A tablet holder's deck tilts on two pivots inside its base. This part joins the deck to the pivots and to the tilt drive. Datum: tilt axis, x along it, the front toward -y, z square to the deck, which stands 5 degrees nose-down at zero tilt; more nose-down counts as plus.

- Deck: four bosses at (±42, 8) and (±42, 22), undersides at z = 23.
- Base uprights: inner faces at x = -49.6 and 38.1, with bush flanges 0.75 thick. A pivot sleeve, 3.9 mm outside, is bolted on at each end with an M2.5 screw. Allow 0.5 mm end float.
- Drive sleeve: 8.08 mm knurled end, shoulder at x = 33.07, on the axis. It holds the right pivot's thread.
- Contact board: top at z = 17.9, holes at (-17, 9) and (5, 9). Its four contacts, 1.5 mm thick, rise to the deck at y = 6.5, from x = -9.75 to -2.25.
- Deck magnets: two, 8 x 4, at (13, 12.6) and (13, 22.4), undersides at z = 19.7.
- Magnet, 6 x 3, at (-29, 10), underside at z = 13.6.
- The base plate lies 7.4 mm below the axis. The deck must stop on it 1 degree past -10 and +15. Two saddles on it, with tops 6.65 mm below the axis, carry this part until the pivots are in.

The drive can push with 0.9 N m. 20,000 a year.

Stiffness between pivots 86 mm apart matters most, and the many small seats call for a mould, so this is PA6 with 30 % glass.

A 2 mm plate lies right under the deck's bosses, at z = 21 to 23, and two cheeks reach down to the axis. Their outer faces, at x = -48.6 and 37.1, leave 0.25 mm to each bush flange, which is the end float.

The right cheek is 4 mm thick. Its 8 mm hole grips the drive sleeve's knurl, so the drive's torque enters beside a pivot. The left cheek takes a heat-set M2.5 insert.

The right cheek's lower corners, 18 mm in front of and behind the axis, are the end stops. The front one lands on the base plate at +16 degrees and the rear one at -11, with at most 0.9 / 0.0164 = 55 N from the drive. Round the axis the cheeks reach 6.3 mm down, which leaves 0.35 mm to the saddles.

Two ribs 1.4 mm thick stiffen the plate. Posts carry the contact board and the 6 x 3 magnet. One opening passes the contacts, and another clears the deck's magnets by 0.4 mm. Slides form the two pivot bores.

The part in CadQuery (millimetres):

```python
"""Cradle."""

import math
import cadquery as cq

AXIS_Z = 37  # this and CHASSIS_Z are heights over the table; all other heights are over the tilt axis
SLOPE = 5  # the deck falls toward the front
TILT_RANGE = (-10, 15)  # the tablet leans back from 27 to 2 degrees, so it never passes upright
DRAFT = 0.75
PILOT, CLEAR, BOSS = 1.7, 2.5, 5.2  # for ST2.2 thread-forming screws
BOARD_T = 1.2
PIVOT_INSERT = (2.5, 3)
DOCK_Y = 17.5
CONTACT_X = -6
CONTACT_Y = 6.5
CRADLE_SCREWS = [(x, y) for x in (-42, 42) for y in (8, 22)]
CRADLE_Z = (21, 23)
MARKER_Y = DOCK_Y
MARKER_MAGNETS = [(13, -4.9), (13, 4.9)]
CHASSIS_Z = (27.6, 29.6)
CHEEK_X, STOP_Y, STOP_PAST = ((-48.6, -45.2), (33.1, 37.1)), 18, 1
SLEEVE_D = 8
DOCK_BOARD_Z, DOCK_SCREWS = 16.7, [(-17, 9), (5, 9)]
MAGNET = (6, 3)
DOCK_MAGNET = (8, 4)
TILT_MAGNET_AT = (-29, 10, 13.6)


def tan(degrees):
    return math.tan(math.radians(degrees))


def polar(r, degrees, centre=(0, 0)):
    return centre[0] + r * math.cos(math.radians(degrees)), centre[1] + r * math.sin(math.radians(degrees))


def post(a, b, d, draft=DRAFT):
    """A round boss or cored hole, d across at a, with draft toward b."""
    way = cq.Vector(b) - cq.Vector(a)
    return cq.Solid.makeCone(d / 2, d / 2 - way.Length * tan(draft), way.Length, cq.Vector(a), way)


def bore(a, b, d, lead=0.3):
    """A parallel hole from a to b, with a lead-in at a."""
    way = cq.Vector(b) - cq.Vector(a)
    hole = cq.Solid.makeCylinder(d / 2, way.Length, cq.Vector(a), way)
    if lead:
        hole = hole.fuse(cq.Solid.makeCone(d / 2 + lead, d / 2, lead, cq.Vector(a), way))
    return hole


def slab(xs, ys, zs, draft=DRAFT):
    """A block that has its full size at zs[0], with draft toward zs[1]."""
    width, depth = xs[1] - xs[0], ys[1] - ys[0]
    less = abs(zs[1] - zs[0]) * tan(draft)
    return (
        cq.Workplane("XY", origin=(sum(xs) / 2, sum(ys) / 2, zs[0]))
        .rect(width, depth)
        .workplane(offset=zs[1] - zs[0])
        .rect(width - 2 * less, depth - 2 * less)
        .loft(ruled=True)
    )


def span(middle, size):
    return middle - size / 2, middle + size / 2


def landing(y, tilt, z=CHASSIS_Z[1]):
    """The point at y under the deck that comes down to the height z at that tilt."""
    a = math.radians(SLOPE + tilt)
    return y, (z - AXIS_Z - y * math.sin(a)) / math.cos(a)


CRADLE_Y, CRADLE_HUB = (-2, 29.5), 6.3
CHEEK_TOP = [(-STOP_Y - 1.5, 2), (-6, 13), (CRADLE_Y[0], CRADLE_Z[0])]
DOCK_MAGNETS = [(x, y + MARKER_Y) for x, y in MARKER_MAGNETS]

z0, z1 = CRADLE_Z
front, rear = landing(-STOP_Y, TILT_RANGE[1] + STOP_PAST), landing(STOP_Y, TILT_RANGE[0] - STOP_PAST)
hub = [polar(CRADLE_HUB, a) for a in (-60, -80, -100, -120)]
cheeks = (
    [(14, z0 + 0.5), (CRADLE_HUB, -1), polar(CRADLE_HUB, -35), *hub, polar(CRADLE_HUB, -145), (-CRADLE_HUB, -1),
     tuple(0.1 * a + 0.9 * b for a, b in zip(*CHEEK_TOP[:2]))],
    [(22, z0 + 0.5), (STOP_Y + 1, rear[1] + 1), rear, *hub, front, (-STOP_Y - 1, front[1] + 1), CHEEK_TOP[0]],
)

cradle = (
    cq.Workplane("XY", origin=(0, 0, z0))
    .polyline([
        (CHEEK_X[0][0] - 0.3, CRADLE_Y[0]), (46, CRADLE_Y[0]), (46, 23),
        (42, CRADLE_Y[1]), (-42, CRADLE_Y[1]), (CHEEK_X[0][0] - 0.3, 19),
    ])
    .close()
    .extrude(z1 - z0)
)
for xs, edge in zip(CHEEK_X, cheeks):
    cheek = (
        cq.Workplane("YZ")
        .polyline([*edge, *CHEEK_TOP[1:], (CRADLE_Y[0], z0 + 0.5)])
        .close()
        .extrude(60, both=True)
        .intersect(slab((xs[0] - z1 * tan(0.55), xs[1] + z1 * tan(0.55)), (-40, 40), (z1, -10), 0.55))
    )
    cradle = cradle.union(cheek)
for y in (CRADLE_Y[0] + 0.9, CRADLE_Y[1] - 0.9):  # stiffening ribs
    cradle = cradle.union(slab(
        (-38.5 if y > 0 else CHEEK_X[0][1] - 1, CHEEK_X[1][0] + 1),
        span(y, 1.4),
        (z0 + 0.5, z0 - 2.6 + 1.4 * (y > 0)),
    ))
for x, y in DOCK_SCREWS:
    cradle = cradle.union(post((x, y, z0 + 0.5), (x, y, DOCK_BOARD_Z + BOARD_T), BOSS))
    cradle = cradle.cut(bore((x, y, DOCK_BOARD_Z + BOARD_T), (x, y, z1), PILOT))
x, y, z = TILT_MAGNET_AT
cradle = cradle.union(post((x, y, z0 + 0.5), (x, y, z - 0.9), MAGNET[0] + 2.8))
cradle = cradle.cut(post((x, y, z1), (x, y, z), MAGNET[0] + 0.3, 0.55))

contact_slot = (
    cq.Workplane("XY", origin=(CONTACT_X, CONTACT_Y, (z0 + z1) / 2))
    .box(11, 3, z1 - z0 + 2)
    .edges("|Z")
    .fillet(1)
)
magnet_slot = (
    cq.Workplane("XY", origin=(DOCK_MAGNETS[0][0], MARKER_Y, (z0 + z1) / 2))
    .box(DOCK_MAGNET[0] + 0.8, math.dist(*DOCK_MAGNETS) + DOCK_MAGNET[0] + 0.8, z1 - z0 + 2)
    .edges("|Z")
    .fillet(4)
)
cradle = cradle.cut(contact_slot).cut(magnet_slot)

for x, y in CRADLE_SCREWS:
    cradle = cradle.cut(bore((x, y, z1), (x, y, z0), CLEAR, 0.2))
cradle = cradle.cut(bore((CHEEK_X[0][0] - 0.1, 0, 0), (CHEEK_X[0][1] + 1, 0, 0), PIVOT_INSERT[0] + 1, 0))
cradle = cradle.cut(bore((CHEEK_X[1][1] + 0.1, 0, 0), (CHEEK_X[1][0] - 1, 0, 0), SLEEVE_D, 0))

result = cradle
```
